This tube holds the measured sample in an injector valve, between two opposite ports of the stator.

- The tube seats lie 2.3 mm either side of the valve's axis, 1.2 mm behind the stator's mounting face. Both port axes lie in one plane and lean outward by 35°.
- The ports take 1/16 inch (1.59 mm) tube.
- Each nut's rear end is 16.6 mm from the tube seat. The nut must back off 4 mm along the tube to leave its thread.
- One injection is 20 µL, within 10 %; the valve supplies 5.4 µL of it: 3.8 µL from the passages to the two ports, and 1.6 µL from the rotor groove by which surplus sample leaves, which then turns to the pump's port.
- Pressure is 34 MPa; liquids are water, methanol and acetonitrile.
- In the plane of the two ports, other tubes leave a space 20 mm either side of the axis, reaching 35 mm behind the mounting face.
- 3,000 loops a year.

The tube must hold 12.6 to 16.6 µL. Drawn 316 tube with a 0.55 mm wall has a 0.49 mm bore, or 0.189 mm² of section. The path is 80 mm long, so it holds 15.1 µL and the injection is 20.5 µL. A bore 0.025 mm under size would still give 19.0 µL, but one 0.025 mm over size would give 22.1 µL, just above the limit, so incoming tube has to be measured.

Each leg runs straight for 20.7 mm, just past the 20.6 mm that a backed-off nut needs. A 95° bend of 3.2 mm radius, twice the tube's diameter, turns it inward, and a wide arc joins the two sides. The loop stays within 15.6 mm of the axis and 28 mm of the mounting face.

At 34 MPa the stress at the bore is 34 x 1.21 = 41 MPa. The legs point in different directions, so the soft tube is opened by hand to enter both ports.

CAD program (CadQuery, mm):

```python
"""Sample loop."""

from math import cos, radians, sin
import cadquery as cq

PORT_R = 2.3
TUBE_D = 1.59
PORT_TILT = 35
PORT_Z = 1.2
BEND_R = 3.2
LOOP_LEG, LOOP_BEND, LOOP_RUN = 20.7, 95, 3.2
LOOP_WALL = 0.55  # a nominal 20 microlitre loop, with the valve's passages and groove


def loop_path():
    """From one port's tube seat to the other's; the origin is on the valve's axis at the stator's mounting face, and z runs to the rear."""
    leg_angle = 90 - PORT_TILT
    run_angle = leg_angle + LOOP_BEND
    chord = 2 * BEND_R * sin(radians(LOOP_BEND / 2))
    chord_angle = radians(leg_angle + LOOP_BEND / 2)
    dx, dy = chord * cos(chord_angle), chord * sin(chord_angle)

    # the end of the run, where the top arc starts
    x = (
        PORT_R
        + LOOP_LEG * cos(radians(leg_angle))
        + dx
        + LOOP_RUN * cos(radians(run_angle))
    )
    y = (
        PORT_Z
        + LOOP_LEG * sin(radians(leg_angle))
        + dy
        + LOOP_RUN * sin(radians(run_angle))
    )
    return (
        cq.Workplane("XZ")
        .moveTo(PORT_R, PORT_Z)
        .polarLine(LOOP_LEG, leg_angle)
        .tangentArcPoint((dx, dy), relative=True)
        .polarLine(LOOP_RUN, run_angle)
        .tangentArcPoint((-x, y), relative=False)
        .polarLine(LOOP_RUN, -run_angle)
        .tangentArcPoint((dx, -dy), relative=True)
        .polarLine(LOOP_LEG, -leg_angle)
    )


path = loop_path()
wall = LOOP_WALL

heading = (sin(radians(PORT_TILT)), 0, cos(radians(PORT_TILT)))
tube = (
    cq.Workplane(cq.Plane(origin=(PORT_R, 0, PORT_Z), xDir=(0, 1, 0), normal=heading))
    .circle(TUBE_D / 2)
    .circle(TUBE_D / 2 - wall)
    .sweep(path)
)

result = tube
```
